A robot's upper arm is a tube between two joints. Design the hidden connector for its ends, two per robot, 200 a year. Datum: the joint's face z = 0, where the tube butts; joint side positive.

Joint side: socket 81 mm, 11 deep; eight radial M4 screws at z = 5.5, the first 22.5 degrees off the axis; two 5 mm dowel holes in its floor on a 72 mm circle, at 90 and 270 degrees from the same axis, which clock the arm.

Tube side: 90 mm outside, bored to 85 mm for 21 mm; eight countersunk M4 screws at z = -10, from 0 degrees.

Three leads and their plug pass through the middle; leave them at least 50 mm. The joint can bend the arm with 185 N m at its peak. The tube must come off again for repair.

It is a stepped ring, turned from 6061-T6 tube in two set-ups.

The joint's end is 80.96 mm, a close fit in the socket. Its 9 mm wall has room for the M4 threads and, in the end face, for two pressed 5 mm dowels. The tube's end is 84.88 mm, so the tube slides on with 0.12 mm of play, and the wall there is 7 mm, all of it thread. It is 20 mm long, within the tube's bored length.

The step lies 0.3 mm below the joint's face. The tube therefore butts on the joint itself, and the sleeve can't hold it off.

At 185 N m the most loaded of the eight tube screws takes 2 x 185 / (8 x 0.044) = 1.05 kN, about 120 MPa in an M4. The bore narrows to 63 mm at least, which leaves the leads plenty.

The part in build123d (millimetres):

```python
"""Large sleeve. Joins a side port to a tube; the port's face is z = 0, and the tube lies below it."""

from math import acos, cos, radians, sin, tan
from types import SimpleNamespace
from build123d import *

LEAD_IN = 0.5
DOWEL_FIT = 0.02
DRILL_POINT = 118
UP = (0, 0, 1)
BELOW = (Align.CENTER, Align.CENTER, Align.MAX)
SLEEVE_L = 20
TUBE_SCREWS = 8
SEAT_WALL = 2.5
SEAT_PLAY = 0.12
SOCKET_SCREWS = 8
BARREL_WALL, SPIGOT_WALL, SPIGOT_PIN_ANGLES = 2.5, 9, (90, 270)
CUP_Z = 17.5
REAR_PLATE_T = 4
CAM_HUB = 7
ROTOR_BEARING = (17, 26, 5)
SHAFT_SEAL = (17, 23, 3)
BRAKE_T = 10
BRAKE_FOOT = 1.5
PILLAR_L = 15
RING_T = 4


def joint_size(**sizes):
    """One size of joint. z runs from the seam at the output toward the cap; the side port looks along +x."""
    s = SimpleNamespace(**sizes)
    s.r = s.d / 2
    s.bore = s.d - 2 * BARREL_WALL
    s.spline_z = CUP_Z + s.cup_l
    s.plate_z = s.spline_z + s.spline_w
    s.bearing_z = s.plate_z + s.floor + 0.5 - ROTOR_BEARING[2]
    s.seal_z = s.bearing_z - 1 - SHAFT_SEAL[2]
    s.hub_z = s.seal_z - 0.6
    s.cam_z = s.hub_z - CAM_HUB
    s.stack_z = s.plate_z + s.floor + 0.5 + s.winding
    s.rear_z = s.stack_z + s.stack + s.winding + 0.5
    s.brake_z = s.rear_z + REAR_PLATE_T
    s.encoder_z = s.brake_z + BRAKE_T + 0.5
    s.board_z = s.brake_z + BRAKE_FOOT + PILLAR_L
    s.end = s.length - RING_T - 1
    s.ring_r = s.r - 4.4
    s.ear_r = (s.stator + s.bore) / 4
    s.groove_r = s.stator / 2 + 1.5
    s.sleeve_d = s.d - 2 * SEAT_WALL - SEAT_PLAY
    return s


LARGE = joint_size(name="Large", d=90, length=114, axis_z=61, port=56, socket=81, deep=11, socket_m=4, pin=(5, 12), web=9,
                   retainer=86, retainer_pcd=78, retainer_screws=12, roller=(45, 70, 56), seal=(50, 58), teeth_d=63.5, cup_l=24, boss=40, boss_bore=20, boss_pcd=30, boss_screws=8, boss_m=6, boss_pin_pcd=34,
                   spline=85, spline_w=10, spline_pcd=75, spline_holes=16, spline_m=4, spline_screw=20, tie_pcd=75, tie_screw=55, floor=2.5, nose=30,
                   stator=69, stack=18, gap_d=51, rotor_bore=40, winding=5, ratio=160, rated=125, peak=185)


def polar(r, angle):
    return r * cos(radians(angle)), r * sin(radians(angle))


def outline(plane, *points):
    """A closed sketch through points (u, v), or (u, v, radius) for a rounded corner."""
    corners = []
    for k, point in enumerate(points):
        here = Vector(point[:2])
        if len(point) == 2 or not point[2]:
            corners.append([here])
            continue
        a, b = ((Vector(points[j % len(points)][:2]) - here).normalized() for j in (k - 1, k + 1))
        half, r = acos(a.dot(b)) / 2, point[2]
        corners.append([here + a * (r / tan(half)), here + (a + b).normalized() * (r / sin(half) - r), here + b * (r / tan(half))])
    with BuildSketch(plane) as sketch:
        with BuildLine():
            for corner, following in zip(corners, corners[1:] + corners[:1]):
                if len(corner) == 3:
                    ThreePointArc(*corner)
                if (corner[-1] - following[0]).length > 1e-6:
                    Line(corner[-1], following[0])
        make_face()
    return sketch.sketch


def profile(*points):
    """Half section of a turned piece through points (r, z), or (r, z, chamfer)."""
    corners = []
    for k, point in enumerate(points):
        here = Vector(point[:2])
        if len(point) == 2:
            corners.append(point)
        else:
            corners += [tuple(here + (Vector(points[j % len(points)][:2]) - here).normalized() * point[2])[:2] for j in (k - 1, k + 1)]
    return outline(Plane.XZ, *corners)


def spots(way, *points):
    """Places for screws and their holes; way points out of the face."""
    return [Location(Plane(p, z_dir=way)) for p in points]


def circle_spots(way, pcd, z, angles):
    return spots(way, *((*polar(pcd / 2, a), z) for a in angles))


def radial_spots(r, z, angles):
    return [Location(Plane((*polar(r, a), z), x_dir=UP, z_dir=(*polar(1, a), 0))) for a in angles]


def evenly(n, first=0):
    return [first + 360 * k / n for k in range(n)]


def sunk(places, depth):
    return [p * Pos(0, 0, -depth) for p in places]


def drilled(places, d, depth, lead=0.0):
    with Locations(*sunk(places, -lead)):
        Cylinder(d / 2, depth + lead, align=BELOW, mode=Mode.SUBTRACT)


def pointed(places, d, depth):
    """A blind hole that ends in the drill's point."""
    drilled(places, d, depth)
    with Locations(*sunk(places, depth)):
        Cone(0, d / 2, d / 2 / tan(radians(DRILL_POINT / 2)), align=BELOW, mode=Mode.SUBTRACT)


def dowel_holes(places, dowel, tight, hole=drilled):
    """For dowels (d, length) that lie half in each piece."""
    hole(places, dowel[0] + (-DOWEL_FIT if tight else DOWEL_FIT), dowel[1] / 2 + 1.5)


def socket_spots(s, side=1):
    """The radial screws of a socket whose face is z = 0 and which lies on that side of it."""
    return radial_spots(s.r, side * s.deep / 2, evenly(SOCKET_SCREWS, 180 / SOCKET_SCREWS))


def spigot_pin_spots(s, way, z):
    """Two dowels between a spigot's end and its socket's floor clock the joint and carry its torque."""
    return circle_spots(way, s.socket - SPIGOT_WALL, z, SPIGOT_PIN_ANGLES)


def spigot_holes(s, side, threads):
    threads(sunk(socket_spots(s, side), s.r - s.socket / 2), s.socket_m, SPIGOT_WALL + 0.5)
    dowel_holes(spigot_pin_spots(s, (0, 0, side), side * s.deep), s.pin, True, pointed)


def tube_spots(s, z):
    return radial_spots(s.r, z, evenly(TUBE_SCREWS))


s = LARGE

spigot, seat = s.socket / 2 - 0.02, s.sleeve_d / 2
with BuildPart() as sleeve:
    revolve(profile((spigot - SPIGOT_WALL, s.deep, LEAD_IN), (spigot, s.deep, LEAD_IN), (spigot, -0.3), (seat, -0.3), (seat, -SLEEVE_L, 1), (seat - 7, -SLEEVE_L, LEAD_IN), (seat - 7, -2), (spigot - SPIGOT_WALL, -2)), Axis.Z)
    spigot_holes(s, 1, drilled)
    drilled(sunk(tube_spots(s, -SLEEVE_L / 2), SEAT_WALL), 4, 8)

result = sleeve.part
```
